Each end of a drone's two landing skids needs a foot that grips, softens the touchdown and protects the tube's cut end. The skid is a carbon tube, 22 mm outside, lying level. Halfway along it sits a 27 mm round fitting on the same axis, which should clear flat ground when the aircraft is set down empty. A hard landing at full load puts about 185 N on each foot. The feet meet gravel, wet grass and sun, must stay on when the skid is dragged, and can be replaced by hand. Four to an aircraft makes 1,200 a year.

Sun and wet point to EPDM, pressed in a two-part mould that parts at the cap's mouth.

The bore is 21.6 mm, 0.4 mm under the tube, and grips it over 28 mm, so the cap holds without glue and still pulls off by hand. The mouth opens to 24 mm over its first 2 mm to start it on the tube. A 4 mm end wall covers the cut fibres.

Outside, it grows from 30 mm at the closed end to 32 mm at the mouth, which also lets it leave the mould. At 32 mm the tube's axis is 16 mm up, so the 27 mm fitting clears the ground by 2.5 mm before the skid bends. Just inside the flared mouth about 5 mm of rubber lies under the tube to soften the landing. The closed end's edge is rounded to 4 mm.

The part in CadQuery (millimetres):

```python
"""Skid cap."""

import cadquery as cq

SKID_D = 22
SKID_CAP_D, SKID_CAP_L, SKID_CAP_END = 32, 34, 4

cap = (
    cq.Workplane("XZ")
    .polyline([
        (0, -SKID_CAP_END),
        (SKID_CAP_D / 2 - 1, -SKID_CAP_END),
        (SKID_CAP_D / 2, SKID_CAP_L - SKID_CAP_END),
        (SKID_D / 2 + 1, SKID_CAP_L - SKID_CAP_END),
        (SKID_D / 2 - 0.2, SKID_CAP_L - SKID_CAP_END - 2),
        (SKID_D / 2 - 0.2, 0),
        (0, 0),
    ])
    .close()
    .revolve(360, (0, 0, 0), (0, 1, 0))
    .faces("<Z").edges().fillet(4)
    .faces(">Z").edges(cq.selectors.RadiusNthSelector(-1)).fillet(1)
)

result = cap
```
